Every robot, 1,000 a year, carries its type and serial number on the side of its upper beam, in two lines of up to 25 characters at least 2.5 mm high. The anodised side is flat from 11 to 36 mm above the beam's underside and starts 20 mm from the motor block's outer face. Round openings centred 26 mm from that same face come up to 13 mm from below and down to 34.5 mm from above, and must stay free. Expect dry indoor air, some grease and wiping with cleaner.

Grease and cleaner would lift paper, so I use self-adhesive PET film, 0.5 mm thick, cut on a steel-rule die.

Two lines of 2.5 mm letters with 1 mm between them take 6 mm. With 1.5 mm of margin above and below, the label is 9 mm high. Twenty-five characters at about 2 mm each, plus margins, make it 58 mm long.

It starts 24 mm from the motor block's outer face and lies between 23 and 32 mm up. That is 2.5 mm below the upper opening and 10 mm above the lower one, so it can go right beside the block and still cover neither. The corners have a 1.5 mm radius, because square ones are the first to peel when wiped.

The model, in CadQuery:

```python
"""Type label."""

import cadquery as cq

TYPE_LABEL = (24, 82, 23, 32)  # x from the motor block's outer face, y up from the beam's underside
FILM_T = 0.5

u0, u1, v0, v1 = TYPE_LABEL

result = (
    cq.Workplane("XY")
    .box(u1 - u0, v1 - v0, FILM_T, centered=False)
    .translate((u0, v0, 0))
    .edges("|Z")
    .fillet(1.5)
)
```
